- Cushions an air piston at each end of its stroke; 6,000 a year.
- Sits on a flat cover flange, the datum, inside a 50 mm bore.
- The cover has a central collar 1.5 high, 28 across at the flange and 29.1 at its top. On one cover the 29.1 diameter runs on to 4 mm.
- The piston's face arrives flat. At one end it bears only from 30.6 mm outward.
- Air enters through a 3 mm hole in the bore wall, centred 1.7 or 2.9 above the flange. It must never be shut off.
- Pushes with up to 2.0 kN, and arrives at up to 500 mm/s.
- Slightly oily compressed air. No glue.

Nitrile stands the oil in the air, and a plain ring is easy to compression mould, parted at its wide face. The bore starts at 28 and flares by 20° a side like the collar, so the ring buttons over it and stays put. At its top the bore is 29.8, which clears the longer 29.1 nose.

I make it 2.5 thick. On the shorter collar that leaves 1 mm of rubber to squash before metal can meet metal. The outside is 38 mm, so a 6 mm wide ring of air stays open in front of the air hole. At the end where the piston bears from 30.6 outward, 2.0 kN spreads over about 400 mm², or 5 MPa. How it takes repeated blows at full speed is to be tested.

CAD program (CadQuery, mm):

```python
"""Bumper."""

from math import radians, tan
import cadquery as cq

BUMPER_D = 38
BUMPER_BORE = 28
BUMPER_T = 2.5
BUMPER_TAPER = 20
BUMPER_FLARE = 2 * tan(radians(BUMPER_TAPER))  # of the diameter, for each mm along

result = (
    cq.Workplane("XZ")
    .moveTo(BUMPER_BORE / 2, 0)
    .lineTo(BUMPER_D / 2, 0)
    .lineTo(BUMPER_D / 2, BUMPER_T)
    .lineTo((BUMPER_BORE + BUMPER_T * BUMPER_FLARE) / 2, BUMPER_T)
    .close()
    .revolve(360, (0, 0, 0), (0, 1, 0))
)
```
